In the machine space of a drinks fridge, room air enters at the front, passes a condenser and leaves warm at the back. This part keeps the warm air from returning to the inlet. Take the deck's top as z = 0, its middle as x = 0 and the condenser's front face as y = 0.

The condenser's finned face is 380 x 192 mm between its end plates, centred at x = -35, z = 108. The deck's side walls are at x = ±304.3, with windows from z = 50 to 180 that the cabinet's skins close at x = ±307.1. The walls' inward top flanges have their underside at z = 230.6, and the cabinet floor is at z = 231.8. Inlet slots in the deck end 24 mm in front of the condenser and must stay open. The deck has 3.2 mm holes for 4.2 mm tapping screws at x = -250, 0 and 250, 17 mm in front of the condenser. Cables cross at (x, z) = (-268, 22), (-268, 210) and (215, 210) in rubber grommets for 13 mm holes. The air is warm and may be damp. 3,000 are needed a year.

Only air pressure and a few cables load this wall, so it is 0.6 mm galvanised steel, laser cut with two folds.

The window is exactly the condenser's 380 x 192 mm, and the sheet stands against its front face, so air has to pass between the fins. The sheet is 606.2 mm wide and 230.3 mm high. That leaves 1.2 mm at each side wall (4 mm at its window) and 0.3 mm under the flanges for fitting, and 1.5 mm under the cabinet floor. These small leaks are accepted.

The foot is folded forward by 24 mm, up to the inlet slots but not over them, and takes three screws. Above the window only 26 mm of sheet remains, so a 10 mm flange along the top stiffens it. The three cable holes are 13 mm and lie outside the window.

The part in CadQuery (millimetres):

```python
"""Air baffle. Keeps the condenser's warm air from returning to its inlet."""

import cadquery as cq

COVER_T = 0.6
BASE_T = 1.2
SEAM = 0.3
PAN_Z = 320
CLEAR = 4.5
BASE_Z = 87
BASE_HALF = 305.5
DECK_Z = BASE_Z + BASE_T
BAFFLE_Z = PAN_Z - BASE_T - SEAM
WIRE_HOLE = 13
COIL_L = 380
COIL_X = -35
COLUMNS = 6
TUBE_PITCH = 32
END_HALF = 108
CORD_WAY, MAINS_CROSS, SIGNAL_CROSS = (-268, 110), (-268, 298), (215, 298)  # x and z of the cable grommets, z from the room's floor

WIRE_WAYS = [(x, z - DECK_Z) for x, z in (CORD_WAY, MAINS_CROSS, SIGNAL_CROSS)]
BAFFLE_SCREWS = [(x, -17) for x in (-250, 0, 250)]

half, height = BASE_HALF - 2 * BASE_T, BAFFLE_Z - DECK_Z

baffle = (
    cq.Workplane("YZ")
    .polyline([
        (-24, 0), (0, 0), (0, height), (-10, height),
        (-10, height - COVER_T), (-COVER_T, height - COVER_T), (-COVER_T, COVER_T), (-24, COVER_T),
    ])
    .close()
    .extrude(half, both=True)
    # inside of the bends, then outside
    .edges("|X and >>Y[-2]").fillet(COVER_T)
    .edges("|X and >Y").fillet(2 * COVER_T)
)

coil_window = (
    cq.Workplane("XZ")
    .center(COIL_X, END_HALF)
    .rect(COIL_L, COLUMNS * TUBE_PITCH)
    .extrude(2 * COVER_T, both=True)
)
screw_holes = (
    cq.Workplane("XY")
    .pushPoints(BAFFLE_SCREWS)
    .circle(CLEAR / 2)
    .extrude(2 * COVER_T, both=True)
)
wire_holes = (
    cq.Workplane("XZ")
    .pushPoints(WIRE_WAYS)
    .circle(WIRE_HOLE / 2)
    .extrude(2 * COVER_T, both=True)
)

result = baffle.cut(coil_window).cut(screw_holes).cut(wire_holes)
```
